Near the wing's trailing edge, at y = -104 mm, the thin-skinned body of a drone has to keep its section while the tail boom bends it with up to 52 N m in a hard landing. The part is bonded to two 1 mm skins that are about 175 mm wide and 145 high there, and it must let a strip 14 mm wide and 1 mm thick run along the inside of the back at x = 0. Power and signal leads pass through within 55 mm of the middle plane. Plan for 120 pieces a year.

The skins carry the bending; this part only has to stop them from going out of shape. A ring does that and leaves the middle free for the leads. I cut it from 3 mm birch plywood by laser, about 10 mm deep all round. Its inner edge follows the outer one, and at mid height it stays about 69 mm from the middle plane.

The outer edge lies 1.15 mm under the body's surface, for the skin and its adhesive. It follows the smaller of the sections at the ring's two faces, since the body tapers and the laser cuts square. Under the back the gap therefore opens to about 0.8 mm at the front face, and the adhesive fills only 0.5. I close it with a fillet of thickened epoxy, about 3 mm wide, along that face, over the back and down both sides. It is run in from a syringe once the skins are joined, through the opening in the belly just ahead of the ring, so the model below shows the plywood alone. At the top a notch, 14.4 mm wide, clears the strip by 0.2 mm a side and, under the strip's edges, where it lies lowest, by about 0.25 below. The strip can then run through in one length and tie the skins across their seam.

The part in CadQuery (millimetres):

```python
"""Rear bulkhead, drawn flat: x as in the body, y the body's height, and z aft from the ring's front face, which stands at -102.5 along the body."""

import math
import cadquery as cq

TAIL_END = -818
HULL = [
    (TAIL_END, 20, 166, 206, 186, 2, 2, 0),
    (-780, 21.5, 166, 206.5, 186, 2, 2.1, 0),
    (-720, 23.5, 166, 207.5, 186, 2, 2.2, 0),
    (-620, 28, 166, 212, 186, 2.1, 2.4, 0),
    (-500, 36, 166, 222.5, 187, 2.2, 2.7, 0),
    (-380, 48, 165.5, 242.5, 188, 2.3, 3, 0),
    (-260, 64.5, 165, 271, 189, 2.4, 3.3, 0),
    (-140, 83, 165, 302, 191, 2.4, 3.7, 0),
    (-40, 95, 165, 323, 192, 2.4, 4, 0),
    (50, 101, 166, 331, 193, 2.4, 4, 0),
    (135, 101, 168, 326, 194, 2.4, 3.8, 0),
    (175, 99, 169.5, 319.5, 194, 2.4, 3.6, 9),
    (230, 93.5, 171.5, 307, 194, 2.3, 3.2, 10),
    (310, 78, 175, 281, 194, 2.3, 2.7, 7),
    (380, 56, 179, 252.5, 195, 2.1, 2.3, 3),
    (430, 33, 183, 227.5, 195, 2, 2.1, 1),
    (460, 16, 187, 210, 195, 2, 2, 0),
    (472, 8, 190, 201.5, 195, 2, 2, 0),
    (477, 2.5, 193, 197, 195, 2, 2, 0),
]
DRAFT = math.tan(math.radians(1.2))  # back and belly fall away from the seam between the shells
CHINE_FLARE = 0.04  # share of the width by which the chine stands out from the domed back
SHELL_T = 1
GLUE = 0.15
BOND = SHELL_T + GLUE  # depth of the ring's outer edge under the body's surface, with an adhesive that fills 0.5
LEDGE = BOND + SHELL_T
STRIP = 7  # how far a seam strip laps each shell
PLY = 3
REAR_BULKHEAD = -104
FAR = 1500


def bisect(values, limit):
    """How many of the rising values do not exceed the limit."""
    return sum(value <= limit for value in values)


def accumulate(values):
    """The running totals of the values."""
    total = 0
    for value in values:
        total += value
        yield total


def fair(rows, count, spread=4):
    """Rows at even steps, on curves that pass through the given ones and never overshoot them."""
    steps = [math.hypot(b[0] - a[0], max(abs(v - u) for u, v in zip(a[1:spread], b[1:spread]))) for a, b in zip(rows, rows[1:])]
    rates = [[(v - u) / h for u, v in zip(a, b)] for a, b, h in zip(rows, rows[1:], steps)]
    slopes = [rates[0], *([2 * p * q / (p + q) if p * q > 0 else 0 for p, q in zip(a, b)] for a, b in zip(rates, rates[1:])), rates[-1]]
    starts, out = [0, *accumulate(steps)], []
    for i in range(count):
        s = i * starts[-1] / (count - 1)
        k = min(bisect(starts, s) - 1, len(steps) - 1)
        t, h = (s - starts[k]) / steps[k], steps[k]
        out.append(tuple((1 + 2 * t) * (1 - t) ** 2 * a + t * (1 - t) ** 2 * h * p + t * t * (3 - 2 * t) * b + t * t * (t - 1) * h * q
                         for a, b, p, q in zip(rows[k], rows[k + 1], slopes[k], slopes[k + 1])))
    return out


def row_at(rows, station):
    """The row at any station, on the straight line between its neighbours."""
    k = min(max(bisect([row[0] for row in rows], station), 1), len(rows) - 1)
    t = (station - rows[k - 1][0]) / (rows[k][0] - rows[k - 1][0])
    return tuple(a + (b - a) * t for a, b in zip(rows[k - 1], rows[k]))


def inset_rows(rows, wall):
    """The rows of a rounded body, moved in by a wall that is measured square to its skin."""
    out = []
    for k, row in enumerate(rows):
        a, b = rows[max(k - 1, 0)], rows[min(k + 1, len(rows) - 1)]
        width, low, high = (wall * math.hypot(1, (b[i] - a[i]) / (b[0] - a[0])) for i in (1, 2, 3))
        out.append((row[0], row[1] - width, row[2] + low, row[3] - high, *row[4:]))
    return [row for row in out if min(row[1], row[4] - row[2], row[3] - row[4]) > 1]


def half_section(row, count):
    """Points (x, z) at even steps down the right side of a rounded body, from its back to its belly."""
    _, half, low, high, mid, n_above, n_below, *swell = row
    fine, lean = [], half * DRAFT * len(swell)
    for k in range(401):
        across, up = math.sin(k * math.pi / 400), math.cos(k * math.pi / 400)
        n = n_above if up > 0 else n_below
        x, h = abs(across) ** (2 / n), abs(up) ** (2 / n)
        if up > 0:
            flare = CHINE_FLARE * min((half - 19) / 30, 1) if swell and half > 19 else 0
            fine.append((half * x * (1 - flare + flare * math.exp(-(h / 0.22) ** 2)), mid + (high - mid - lean * x) * h))
        else:
            fine.append((half * x, mid - (mid - low - lean * x) * h - sum(swell) * max(1 - (x / 0.85) ** 2, 0) ** 2))
    run = [0, *accumulate(map(math.dist, fine, fine[1:]))]
    spots = [(bisect(run, s := run[-1] * k / count) - 1, s) for k in range(1, count)]
    inner = [tuple(a + (b - a) * (s - run[i]) / (run[i + 1] - run[i]) for a, b in zip(fine[i], fine[i + 1])) for i, s in spots]
    return [(0, fine[0][1]), *inner, (0, fine[-1][1])]


def rounded_body(rows, count):
    """A smooth solid along y through the rows, the same left and right."""
    wires = []
    for row in rows:
        points = half_section(row, count)
        step, lean = math.dist(points[0], points[1]), DRAFT * (len(row) > 7)
        wires.append(cq.Wire.assembleEdges([
            cq.Edge.makeSpline(
                [cq.Vector(side * x, row[0], z) for x, z in points],
                tangents=[cq.Vector(side, 0, -lean) * step, cq.Vector(-side, 0, -lean) * step],
                parameters=list(range(count + 1)),
                scale=False,
            )
            for side in (1, -1)
        ]))
    return cq.Solid.makeLoft(wires)


def hull(depth=0.0):
    """The fuselage's body, or all that lies deeper than depth under its skin."""
    rows = [*fair(HULL, 56)[:-1], row_at(fair(HULL, 300), HULL[-1][0] - max(depth, 2 * depth - SHELL_T))]
    return rounded_body(inset_rows(rows, depth), 18)


def crown(y):
    """The height of the seam along the back."""
    plumb = cq.Edge.makeLine(cq.Vector(0.01, y, 500), cq.Vector(0.01, y, 0))
    return max(vertex.Z for vertex in plumb.intersect(hull()).Vertices())


def bulkhead_outline(y, depth):
    """The smaller of the fuselage's sections at a bulkhead's two faces, as a chain of arcs, with the height as the sketch's y."""
    slab = hull(depth).intersect(cq.Solid.makeBox(FAR, PLY, FAR, cq.Vector(0, y, 0)))
    section = min(cq.Workplane(obj=slab).faces("|Y").vals(), key=lambda face: face.Area())
    rim = max(section.Edges(), key=lambda edge: edge.Length())
    right = [(round(point.x, 4), point.z) for point in rim.positions([k / 48 for k in range(49)])]
    points = right + [(-x, z) for x, z in right[-2::-1]]
    outline = cq.Workplane("XY").moveTo(*points[0])
    for k in range(0, 96, 2):
        outline = outline.threePointArc(points[k + 1], points[k + 2])
    return outline.close()


# an epoxy fillet, laid at bonding, closes the wider gap at the front face
bulkhead = bulkhead_outline(REAR_BULKHEAD - PLY / 2, BOND).extrude(PLY)
bulkhead = bulkhead.cut(bulkhead_outline(REAR_BULKHEAD - PLY / 2, 11).extrude(PLY))
bulkhead = bulkhead.cut(  # for the seam strip
    cq.Workplane("XY")
    .box(2 * STRIP + 0.4, 10, PLY, centered=(True, False, False))
    .translate((0, crown(REAR_BULKHEAD - PLY / 2) - LEDGE - 0.6, 0))
)

result = bulkhead
```
